A lifting robot's mast has two columns, and each stands on a pad on the welded base. x is measured from the robot's centreline, y from the drive axle.

- Support from below: a lengthwise web at x 294 to 300 and cross webs at y = 109 and 323, each 6 mm thick.
- The column's foot plate covers x 308 to 430, y 106 to 326. It takes M10 bolts at (326, 120), (326, 312) and at x = 410, y = 120, 184, 248 and 312, and one 8 mm dowel: at (368, 120) under the left column, at (368, 312) under the right one, whose foot has a slot there to find its place along x.
- Screw heads 13 mm across hang below the foot at (348, 161), (327, 252) and (363, 252).
- A 25 mm belt runs down through at x = 348, its two strands 80 mm apart overall about y = 178.
- Cables pass at (341, 265) and (356, 278).
- A lift buffer with an M6 stud stands at (295, 196) and pushes with 3 kN.
- Braking tips each column forward with 800 N m.
- Yearly need: 400.

The bolts have to pull on threads in the pad itself, since the webs leave no room for nuts everywhere below. I take 12 mm S235, laser-cut, tapped and welded to the three webs. The tipping moment gives 800 N m / 0.192 m = 4.2 kN on the two rear bolts, 2.1 kN each, and each M10 reaches 11 mm into its thread.

One opening, 34 x 92 mm, passes both belt strands with 6 mm to spare at each end. It also clears the front screw head; the other two heads have 18 mm holes. The cables get 14 mm holes for grommets.

The buffer's axis lies almost over the lengthwise web, so a short tongue reaches 16 mm inward to surround its stud, and the 3 kN goes straight down into the web. Every pad has both dowel holes, so that one part, turned over, serves either side. They are reamed 0.02 mm under size to hold the dowel.

The model, in build123d:

```python
"""Mast pad."""

from math import acos, sin, tan
from build123d import *

DOWEL = 8
GROMMET = 14
TIGHT = 0.02


def grid(us, vs):
    return [(u, v) for u in us for v in vs]


WEB_X = 294
PAD_T, PAD_X, PAD_Y = 12, (278, 430), (106, 326)
PORTS, LEAD_WAY, COAX_WAY = [(348, 161), (327, 252), (363, 252)], (341, 265), (356, 278)
FOOT_BOLTS, FOOT_DOWELS = [(326, 120), (326, 312), *grid((410,), (120, 184, 248, 312))], [(368, 120), (368, 312)]
SHAFT_Y = 178
BELT_X = 348
BELT_SLOTS = [(BELT_X - 17, BELT_X + 17, y - 7, y + 7) for y in (SHAFT_Y - 39, SHAFT_Y + 39)]
LIFT_BUFFER = (295, 196)


def outline(corners, plane=Plane.XY):
    """A face through corners (u, v) or (u, v, radius)."""
    if sum(a[0] * b[1] - a[1] * b[0] for a, b in zip(corners, corners[1:] + corners[:1])) < 0:
        corners = corners[::-1]
    points, runs = [Vector(c[0], c[1]) for c in corners], []
    for k, (corner, p) in enumerate(zip(corners, points)):
        radius = corner[2] if len(corner) > 2 else 0
        a, b = (points[k - 1] - p).normalized(), (points[(k + 1) % len(points)] - p).normalized()
        half = acos(max(-1, a.dot(b))) / 2
        runs.append([p + a * (radius / tan(half)), p + (a + b).normalized() * (radius / sin(half) - radius), p + b * (radius / tan(half))] if radius else [p])
    edges = []
    for run, following in zip(runs, runs[1:] + runs[:1]):
        if len(run) == 3:
            edges.append(Edge.make_three_point_arc(*run))
        if (run[-1] - following[0]).length > 1e-6:
            edges.append(Edge.make_line(run[-1], following[0]))
    return plane * Face(Wire(edges))


def rect(u0, u1, v0, v1, radius=0, plane=Plane.XY):
    return outline([(u0, v0, radius), (u1, v0, radius), (u1, v1, radius), (u0, v1, radius)], plane)


def cut(face, depth=None):
    """Cuts a face through the piece, or so deep behind itself."""
    extrude(face, -depth if depth else 3000, both=not depth, mode=Mode.SUBTRACT)


def holes(plane, points, d, depth=None):
    with Locations(*[plane.location * Pos(*p) for p in points]):
        Cylinder(d / 2, depth or 6000, align=(Align.CENTER, Align.CENTER, Align.MAX if depth else Align.CENTER), mode=Mode.SUBTRACT)


with BuildPart() as pad:
    (x0, x1), (y0, y1), y = PAD_X, PAD_Y, LIFT_BUFFER[1]
    extrude(outline([(WEB_X, y0), (x1, y0, 6), (x1, y1, 6), (WEB_X, y1), (WEB_X, y + 30), (x0, y + 14, 6), (x0, y - 14, 6), (WEB_X, y - 30)]), PAD_T)
    cut(rect(BELT_SLOTS[0][0], BELT_SLOTS[0][1], BELT_SLOTS[0][2], BELT_SLOTS[1][3], 6))
    holes(Plane.XY, PORTS[1:], 18)
    holes(Plane.XY, [LEAD_WAY, COAX_WAY], GROMMET)
    holes(Plane.XY, FOOT_BOLTS, 10)
    holes(Plane.XY, FOOT_DOWELS, DOWEL - TIGHT)
    holes(Plane.XY, [LIFT_BUFFER], 6)

result = pad.part
```
